- Lower half of a slide-in battery case for a small quadcopter.
- Datum: x aft, y right, z up, from the craft's origin.
- Tunnel: rails at y = ±9.1 with tops at z = 26.1, side guides at y = ±14.7. The case may run from x = −27 to 46.5.
- The upper half meets it at z = 34.
- Pouch cell: 53 × 26 × 11 mm from x = −11.8, on 0.5 mm tape. Its tabs run forward at y = ±3.2.
- Circuit board: x −25.6 to −13.4, 26.4 mm wide, underside at z = 29.9. It carries a power socket, 11 mm wide, at the front, and a USB-C socket, 8.9 × 3.2 mm, facing +y at x = −19.5.
- The craft's plug pushes the board aft at each insertion.
- A separate ABS latch hangs below the tail. Its root is 13.8 mm wide, x 43.3 to 45.1, up to z = 31, and takes the pull on the pack.
- The cell must stay sealed from fingers. 200,000 a year.

Each insertion pushes the circuit board toward the soft cell, so a 1 mm bulkhead stands between them, about 0.1 mm behind the board. An opening above z = 32.7 lets the tabs through. Ledges on both sides carry the board at its height.

The case is moulded in ABS with 1 mm walls. It is 29 mm wide, with its floor at z = 26.2, and so runs with 0.1 mm over the rails and 0.2 mm at each side guide. The openings for both sockets are cut down from the rim, which avoids slides in the mould.

The latch's root goes into a blind pocket at the tail, closed inside by its own walls, so that cement cannot reach the cell and the floor stays shut. The pocket is only the cell's second stop, 1 mm behind it: if the tape gives, the cell's corners first meet the tapering sides of the tail, after about 0.5 mm. ABS on ABS bonds well there.

Round the rim, the inner part of the wall stands 0.45 mm higher. This lip locates the upper half and keeps melt out when the two are welded.

The model, in build123d:

```python
"""Battery base."""

import functools
import math
from build123d import *

WALL, THIN, DRAFT = 1.2, 1.0, 1.0
PLAY = 0.2  # on each side of a socket in its opening
BATTERY = [(-26.8, 14.5, 2), (41.5, 14.5, 3), (46.3, 11.1, 3)]
BATTERY_Z = (26.2, 41.2)
BATTERY_SEAM_Z = 34.0
CELL_PAD = (46.0, 20.0, 0.5, 1.5)
CELL = (53.0, 26.0, 11.0)
CELL_Z = BATTERY_Z[0] + THIN + CELL_PAD[2]  # leaves 1.5 under the lid for the pouch to swell
BULKHEAD_X, TAB_WAY = -13.2, (5.4, 32.7)  # the opening in it for the cell's tabs: half width, sill
HEEL, TENON = (43.3, 45.1, 7.9, 15.6), (6.9, 31.0)  # heel: from x, to x, half width, foot; tenon: half width, top
LATCH_Z = 24.8
WELD_LIP = (0.45, 0.45)
PACK_BOARD, PACK_BOARD_Z = (-25.6, -13.4, 13.2), 29.9
POWER_SOCKET = (-26.6, -19.6, 5.5, 37.2)
USB_X, USB = -19.5, (8.9, 7.3, 3.2)  # USB type C
BOARD_T = 0.8


def tan(angle):
    return math.tan(math.radians(angle))


def both_sides(half):
    """A whole outline from its right half."""
    return [*half, *((x, -y, *rest) for x, y, *rest in reversed(half))]


def outline(corners, inset=0.0):
    """A face on Plane.XY through corners (x, y, radius), its sides moved inward by inset."""
    if sum(a[0] * b[1] - a[1] * b[0] for a, b in zip(corners, [*corners[1:], corners[0]])) < 0:
        corners = corners[::-1]
    points, marks = [Vector(c[0], c[1]) for c in corners], []
    for k, p in enumerate(points):
        a, b = (p - points[k - 1]).normalized(), (points[(k + 1) % len(points)] - p).normalized()
        turn = math.atan2(a.cross(b).Z, a.dot(b))
        inward = Vector(-(a + b).Y, (a + b).X).normalized()
        p += inward * (inset / math.cos(turn / 2))
        r = corners[k][2] if len(corners[k]) > 2 else 0
        r = r and max(r - inset * math.copysign(1, turn), 0.6)
        run, bulge = r * abs(math.tan(turn / 2)), math.copysign(r / math.cos(turn / 2) - r, turn)
        marks.append((p - a * run, p + inward * bulge, p + b * run) if r else (p, None, p))
    edges = []
    for before, (start, middle, end) in zip(marks[-1:] + marks, marks):
        edges.append(Edge.make_line(before[2], start))
        if middle is not None:
            edges.append(Edge.make_three_point_arc(start, middle, end))
    return Face(Wire(edges))


def oblong(x0, x1, y0, y1, r=0):
    return [(x0, y0, r), (x1, y0, r), (x1, y1, r), (x0, y1, r)]


def drafted(corners, z0, z1, inset=0.0, draft=DRAFT):
    """An outline at z0, drawn up or down to z1 and narrowing by the draft."""
    face = outline(corners, inset)
    solid = Solid.extrude_taper(face, (0, 0, abs(z1 - z0)), draft) if draft else Solid.extrude(face, (0, 0, abs(z1 - z0)))
    return (solid if z1 > z0 else solid.mirror(Plane.XY)).translate((0, 0, z0))


def pair(*shapes):
    """Shapes of the right side, and their mirror images on the left."""
    return [*shapes, *(s.mirror(Plane.XZ) for s in shapes)]


def strip(x0, x1, half, r=0):
    return oblong(x0, x1, -half, half, r)


def rib(x0, x1, y0, y1, z0, z1):
    return drafted(oblong(x0, x1, y0, y1), z0, z1, -abs(z1 - z0) * tan(0.6), 0.6)


def battery_form(z, inset=0.0):
    way = math.copysign(1, z - BATTERY_SEAM_Z)
    form = drafted(both_sides(BATTERY), BATTERY_SEAM_Z - way * bool(inset), z - way * inset, inset)
    return form if inset else form.fillet(0.9, form.faces().sort_by(Axis.Z)[-1 if way > 0 else 0].edges())


def socket_opening(z):
    """From the seam to z: half of the opening for the power socket."""
    return drafted(strip(-30, BATTERY[0][0] + 2, POWER_SOCKET[2] + PLAY), BATTERY_SEAM_Z - math.copysign(0.5, z - BATTERY_SEAM_Z), z)


def usb_opening():
    return drafted(oblong(USB_X - USB[0] / 2 - PLAY, USB_X + USB[0] / 2 + PLAY, 12, 18), BATTERY_SEAM_Z + 1, PACK_BOARD_Z + BOARD_T - 0.1)


def weld_lip(play=0.0):
    """The inner half of the base's wall, which stands up into the lid and locates it."""
    width, high = WELD_LIP
    low, top = BATTERY_SEAM_Z - 0.3, BATTERY_SEAM_Z + high + play
    return drafted(both_sides(BATTERY), low, top, THIN - width - play, 0).cut(drafted(both_sides(BATTERY), low, top, THIN + 2 * play, 0))


def tenon(play=0.0):
    """The latch's root, which is cemented into a blind pocket in the base."""
    return drafted(strip(*HEEL[:2], TENON[0]), LATCH_Z, TENON[1] + 2 * play, -play, 0.6)


@functools.cache
def make_battery_base():
    floor, bottom, wall = BATTERY_Z[0] + THIN, BATTERY_Z[0], BATTERY[0][1] - THIN
    x0, x1, half = PACK_BOARD
    with BuildPart() as base:
        add(battery_form(bottom))
        add([battery_form(bottom, THIN), socket_opening(PACK_BOARD_Z + BOARD_T - 0.1), usb_opening()], mode=Mode.SUBTRACT)
        add(weld_lip())
        add([socket_opening(BATTERY_SEAM_Z + 1.5), usb_opening()], mode=Mode.SUBTRACT)
        # ledges under the board, and a bulkhead that backs it against the plug and keeps the cell off its edge
        add(pair(*(rib(x, x + length, half - 1.2, half + 0.6, floor - 0.3, PACK_BOARD_Z) for x, length in ((x0 + 1.2, THIN), (x1 - 1.4, 2)))))
        bulkhead = rib(BULKHEAD_X, BULKHEAD_X + THIN, -20, 20, floor - 0.3, CELL_Z + CELL[2] + 0.5)
        edge = [(TAB_WAY[0], TAB_WAY[1]), (TAB_WAY[0] + 0.3, BATTERY_Z[1]), (wall - 0.6, BATTERY_Z[1]), (wall - 0.3, BATTERY_SEAM_Z - 0.4), (wall + 0.3, BATTERY_SEAM_Z - 0.4), (wall + 0.3, bottom)]
        add(bulkhead & Solid.extrude(Plane.YZ.offset(BULKHEAD_X - 1) * outline([*edge, *((-y, z) for y, z in reversed(edge))]), (3, 0, 0)))
        # the latch's socket, which is also the cell's second stop, behind the tapering sides
        add(rib(HEEL[0] - THIN, HEEL[1] + 0.5, -TENON[0] - THIN, TENON[0] + THIN, floor - 0.3, TENON[1] + WALL))
        add(tenon(0.04), mode=Mode.SUBTRACT)
    return base.part


result = make_battery_base()
```
